A gripper's finger rocks through 16° on a fixed shaft, one for each of two fingers, or 3,000 a year. Measured from the shaft's middle, the finger's two greased bushes, 8 in bore and 6 long, are centred at 4.5 to either side and together press with 4.5 kN at worst; the side plates begin at 11 to either side, each with an 8 mm seat 3 deep. Behind each seat is a web of 3.5, through which an M5 x 12 screw, tightened to 2.8 N m, comes in to hold the shaft.

Each plate carries 2.25 kN, about 8 from the nearer bush's centre, which bends the shaft with 18 N m. Where the M5 thread leaves the least metal this gives some 430 MPa, too much for soft steel. Stainless 420, hardened to a tough 34 HRC, yields at about twice that, and gives the bushes a harder surface to run on.

The shaft is turned 28 long to fill both seats, then ground to 7.97 so that it slides in.

Each end is bored 5.3 for its first 2.5, clear of the screw. The screw then stretches over 6, web and bore together, instead of 3.5, and keeps its tension better. It still holds in 6 of thread. The threads run 11 deep, and their drillings meet in the middle.

The model, in CadQuery:

```python
"""Finger shaft. It lies along Z with one end at z = 0, so its middle is at z = 14."""

import cadquery as cq

M5 = (5, 0.8)
MOUTH = 0.6  # usual countersink at a tapped hole, a side; this shaft's threads take LEAD instead
LEAD = 0.3  # chamfer at the shaft's ends, and countersink at its threads, a side
UNDER_TAP = 3
PLATE_GAP = 22
SHAFT_D, SHAFT_SEAT, SHAFT_PLAY, SHAFT_TAP = 8, 3, 0.03, 11
SHAFT_RELIEF_D, SHAFT_RELIEF_L = 5.3, 2.5  # each end is bored clear of its screw, which so stretches over 6 and holds in 6 of thread
SHAFT_L = PLATE_GAP + 2 * SHAFT_SEAT


def core_d(thread):
    """The stock drill for a thread's core."""
    return round(10 * (thread[0] - thread[1])) / 10


def tapped(part, place, thread, depth=None, mouth=MOUTH):
    """The part with a countersunk thread at the workplane's origin; a blind one has its tap-drill hole beyond."""
    part = part.copyWorkplane(place).cskHole(thread[0], thread[0] + 2 * mouth, 90, depth)
    if depth:
        part = part.copyWorkplane(place).hole(core_d(thread), depth + UNDER_TAP)
    return part


d = SHAFT_D - SHAFT_PLAY
shaft = cq.Workplane("XY").circle(d / 2).extrude(SHAFT_L).faces("<Z or >Z").edges().chamfer(LEAD)
for end in (cq.Workplane("YX"), cq.Workplane("XY", origin=(0, 0, SHAFT_L))):
    shaft = tapped(shaft, end, M5, SHAFT_TAP, LEAD)
    shaft = shaft.copyWorkplane(end).hole(SHAFT_RELIEF_D, SHAFT_RELIEF_L)

result = shaft
```
